- Stretches a round microfibre pad and presses it on the glass, under a robot held there by vacuum.
- Datum: glass plane and disc axis, in mm.
- Pad: cloth 3 thick, over sole and edge, with an elastic hem that closes to radius 57. Over the cloth the radius may reach 72.5; a second disc turns alongside.
- Driving wheel above: outer radius 50, foot at height 8. Beneath it, between radii 43.8 and 48.5, hang 24 evenly spaced webs, 1 thick, from height 8.4 to 16.6.
- Five sprung catches on that wheel grip an edge of radius 41.6 whose underside is at height 6.
- The pad must seal a circle large enough for 30 N at 2.8 kPa.
- Torque up to 1.75 N m, both ways.
- Wet, 0 to 40 °C; snapped on by hand at any angle.
- 120,000 a year.

Thirty newtons at 2.8 kPa need a circle of at least 58.4 mm radius. The sole is therefore a narrow flat band that starts at 60 mm, which gives π × 60² × 0.0028 = 32 N, and ends at 67.5 mm, where the edge rounds off. Inside it the ring slopes up and leaves the cloth free for air.

ABS is stiff enough and stands water. With no undercut anywhere, the ring leaves a plain two-part mould. Twenty-four ribs, 1.2 mm thick, back the sole, so that it presses evenly.

A collar surrounds the wheel with 0.2 mm of radial play and keeps the ring central. Six lugs, 10.4 mm wide, stand between the webs with about 0.2 mm to each side. At peak each takes 1,750/(6 × 45.8) = 6.4 N. Their tops are ridges, so they slip in at any angle.

The eye's edge is 2 mm thick, with a chamfer on top that bends the catches inward as the ring goes on.

The part in build123d (millimetres):

```python
"""Pad ring."""

import math
from build123d import *

WALL, INNER_WALL, RIB, DRAFT = 2, 1.6, 1.2, 0.6
ROOT_R = INNER_WALL / 2
SMALL_ROOT_R = RIB / 2
PAD_D = 145
PAD_T = 3
PAD_H = 14
RING_R, RING_EYE, RING_SOLE, RING_DECK, RING_COLLAR_Z, RING_RIBS, RING_PLAY = PAD_D / 2 - PAD_T, 41.6, 60, 8, 15, 24, 0.2
WHEEL_R = 50
CATCH_LEAD = 25
LUGS = 6
LUG_R = 45
LUG_W = 10.4
LUG_Z = 16.4
RIDGE = 0.2


def tan(angle):
    return math.tan(math.radians(angle))


def outline(points):
    """A polygon; a third number at a corner is its radius."""
    with BuildSketch() as sketch:
        area = sum(a[0] * b[1] - a[1] * b[0] for a, b in zip(points, [*points[1:], points[0]]))
        Polygon(*[p[:2] for p in (points if area > 0 else points[::-1])], align=None)
        for x, y, radius in (p for p in points if len(p) > 2):
            fillet(sketch.vertices().sort_by_distance((x, y, 0))[0], radius)
    return sketch.sketch


def turned(points, arc=360):
    """An (r, z) outline revolved about Z."""
    with BuildPart() as part:
        revolve(Plane.XZ * outline(points), Axis.Z, arc)
    return part.part


def prism(points, plane, start, end):
    with BuildPart() as part:
        extrude(plane.offset(start) * outline(points), end - start, dir=plane.z_dir)
    return part.part


def drafted(sketch, z0, z1, lean=DRAFT):
    """A sketch at z0 extruded to z1, narrowing by lean."""
    plane = Plane((0, 0, z0), z_dir=(0, 0, math.copysign(1, z1 - z0)))
    with BuildPart() as part:
        extrude(Pos(0, 0, z0) * sketch, abs(z1 - z0), dir=plane.z_dir)
        if lean:
            draft([f for f in part.faces() if abs(f.normal_at().Z) < 0.1], plane, lean)
    return part.part


def block(x0, x1, y0, y1, z0, z1, lean=DRAFT):
    return drafted(outline([(x0, y0), (x1, y0), (x1, y1), (x0, y1)]), z0, z1, lean)


inner, outer, rim, half = WHEEL_R + RING_PLAY, WHEEL_R + 1.8, PAD_H - PAD_T, LUG_W / 2
with BuildPart() as ring:
    add(turned([(RING_EYE, RING_DECK - WALL), (outer, RING_DECK - WALL), (RING_SOLE, PAD_T), (RING_R, PAD_T, 2), (RING_R, PAD_T + 2.5), (RING_R - 0.15, rim - 0.8), (RING_R - 0.9, rim), (RING_R - 1.6, rim), (RING_R - 1.9, PAD_T + WALL, 0.5), (RING_SOLE + 0.3, PAD_T + WALL),
                (outer + 0.2, RING_DECK, ROOT_R), (outer, RING_COLLAR_Z), (inner + 0.5, RING_COLLAR_Z), (inner, RING_COLLAR_Z - 1), (inner - 0.1, RING_DECK, SMALL_ROOT_R), (RING_EYE + tan(CATCH_LEAD), RING_DECK), (RING_EYE, RING_DECK - 1)]))
    with PolarLocations(0, RING_RIBS):
        add(prism([(outer - 0.5, RING_DECK - 1), (RING_SOLE, PAD_T + 1), (RING_R - 1, PAD_T + 1), (RING_R - 1, rim - 0.5), (outer - 0.5, rim - 0.5)], Plane.XZ, -1, 1) & block(0, RING_R, -RIB / 2, RIB / 2, rim, PAD_T, -1))
    with PolarLocations(0, LUGS):  # each ends in a ridge, so that it finds its way between the wheel's webs
        gable = [(-half, RING_DECK - 0.5), (half, RING_DECK - 0.5), (half - 0.1, LUG_Z - 4.2), (0, LUG_Z, RIDGE), (0.1 - half, LUG_Z - 4.2)]
        add(prism(gable, Plane.YZ, RING_EYE, WHEEL_R) & block(LUG_R, LUG_R + INNER_WALL, -LUG_W, LUG_W, RING_DECK - 0.5, LUG_Z, 1))

result = ring.part
```
